Job: hold a rotor motor on top of a drone's 50 mm carbon arm tube, and keep it from turning round the tube. Datum: the tube's axis under the rotor's centre; x runs along the tube.

- Motor: a flat flange 44 mm up, with M4 threads at x ±12, 34 mm to each side. It pulls up with 495 N and twists with 28 N m.
- Tube: a 4.1 mm hole in each flank at x 0. On two arms there is also an 8 mm hole underneath for a lead.
- Foam guard: M4 screws from each side at x ±27, 40 mm up, seated 43 mm out.
- Sprayer, on the same two arms: hangs 41 mm below the axis by four M3 screws at x ±21, 6 mm to each side.

It lives in spray and vibration. The tube must not be crushed at a point. We need 4,000 a year, all alike.

Every seat can be drawn as one section along the tube: a ring, a deck on two webs, and a pair of lugs below. So it is an extrusion in 6061-T6, sawn to 80 mm, drilled and tapped in a jig, then slit by 2 mm through the lugs, and anodised, as bare aluminium would corrode against the carbon tube in the spray.

Two M6 screws close the slit and grip the tube over the full 80 mm, not at a point. A dog-point screw in each side enters the tube's hole and fixes the motor's direction. Its thread runs right through the 4 mm wall, so once its shoulder touches the tube it is turned back by a tenth of a turn and held with threadlocker; tightened home, it would crush the tube there.

The deck is 8 mm thick where motor and guard are screwed on, and 4 mm between the webs, where no screw goes. Half the lift, 12 mm outside a web, bends it with only 3 N m, about 3.5 MPa where it is 8 mm thick. The web and the deck's middle, both 4 mm, share 3.5 N m, as the lever to the middle of the web is 14 mm; either alone would see 16 MPa, still little for 6061-T6. The lugs' underside takes the sprayer's M3 threads, with an 8 mm way for the lead in the middle.

CAD program (CadQuery, mm):

```python
"""Motor base. A slit collar on the 50 mm tube, with a deck for the motor."""

import cadquery as cq

TUBE_D = 50
SLIT = 2
BASE_L, BASE_RING, BASE_DECK, BASE_WEB, BASE_LUG, BASE_CLAMPS = 80, 58, (43, 36, 44), (18, 22), (11, -41), (31, -34.5)
BASE_MIDDLE = 4  # the deck between its two webs, where no screw goes
CARRIER_SCREWS, GUARD_SCREWS, STALK_SCREWS = (12, 34), (27, 40, 60), (21, 6)
BASE_DOG = (6, 5, 4, 3)  # a dog-point screw in each side enters a hole in the tube, and clocks the motor: thread, its length, dog, its length

PITCH = {3: 0.5, 4: 0.7}
TAP_DRILL = {3: 2.5, 4: 3.3}


def bar(y, z):
    """A rectangular bar along the whole base."""
    return (
        cq.Workplane("YZ")
        .center((y[0] + y[1]) / 2, (z[0] + z[1]) / 2)
        .rect(y[1] - y[0], z[1] - z[0])
        .extrude(BASE_L / 2, both=True)
    )


def blind_tap(d, depth):
    """The tool for a blind tapped hole, from the origin along z."""
    r, core = d / 2, TAP_DRILL[d] / 2
    deep = depth + 3 * PITCH[d]
    return (
        cq.Workplane("XZ")
        .polyline([(0, -0.5), (r, -0.5), (r, depth), (core, depth), (core, deep), (0, deep + core * 0.6)])
        .close()
        .revolve(360, (0, 0), (0, 1))
        .val()
    )


half, under, top = BASE_DECK

# Collar, deck, webs and lug
base = (
    cq.Workplane("YZ")
    .circle(BASE_RING / 2)
    .extrude(BASE_L / 2, both=True)
    .union(bar((-half, half), (under, top)).edges("|X").fillet(1.5))
    .cut(bar((-BASE_WEB[0], BASE_WEB[0]), (under, top - BASE_MIDDLE)))
    .union(bar((BASE_WEB[0], BASE_WEB[1]), (0, under + 1)))
    .union(bar((-BASE_WEB[1], -BASE_WEB[0]), (0, under + 1)))
    .union(bar((-BASE_LUG[0], BASE_LUG[0]), (BASE_LUG[1], 0)).edges("|X").fillet(1.5))
    .cut(cq.Workplane("YZ").circle(TUBE_D / 2).extrude(BASE_L, both=True))
    .cut(cq.Workplane("XY").box(2 * BASE_L, SLIT, 50).translate((0, 0, -25)))
)

# Carrier screws, down through the deck
base = base.cut(
    cq.Workplane("XY", origin=(0, 0, top))
    .rarray(2 * CARRIER_SCREWS[0], 2 * CARRIER_SCREWS[1], 2, 2)
    .circle(4.3 / 2)
    .extrude(-8.5)
)

# Guard screws, in the long edges of the deck
guard_tap = blind_tap(4, 10)
for s in (1, -1):
    edge = cq.Plane(origin=(0, s * half, GUARD_SCREWS[1]), xDir=(1, 0, 0), normal=(0, -s, 0))
    base = base.cut(
        cq.Workplane(edge)
        .pushPoints([(GUARD_SCREWS[0], 0), (-GUARD_SCREWS[0], 0)])
        .eachpoint(lambda loc: guard_tap.moved(loc), True)
    )

# Clamp screws: clearance on one side of the slit, thread on the other
clamps = cq.Workplane("XZ", origin=(0, 0, BASE_CLAMPS[1]))
clamp_points = [(BASE_CLAMPS[0], 0), (-BASE_CLAMPS[0], 0)]
base = base.cut(clamps.pushPoints(clamp_points).circle(6.4 / 2).extrude(-BASE_LUG[0]))
base = base.cut(clamps.pushPoints(clamp_points).circle(6 / 2).extrude(BASE_LUG[0]))

# Stalk screws and the hole between them, up into the lug
stalk_tap = blind_tap(3, 9)
lug_face = cq.Workplane("XY", origin=(0, 0, BASE_LUG[1]))
base = base.cut(
    lug_face.rarray(2 * STALK_SCREWS[0], 2 * STALK_SCREWS[1], 2, 2)
    .eachpoint(lambda loc: stalk_tap.moved(loc), True)
)
base = base.cut(lug_face.circle(8 / 2).extrude(17))

# Dog-point screws, one in each side of the collar
base = base.cut(cq.Workplane("XZ").circle(BASE_DOG[0] / 2).extrude(BASE_RING / 2 + 0.5, both=True))

result = base
```
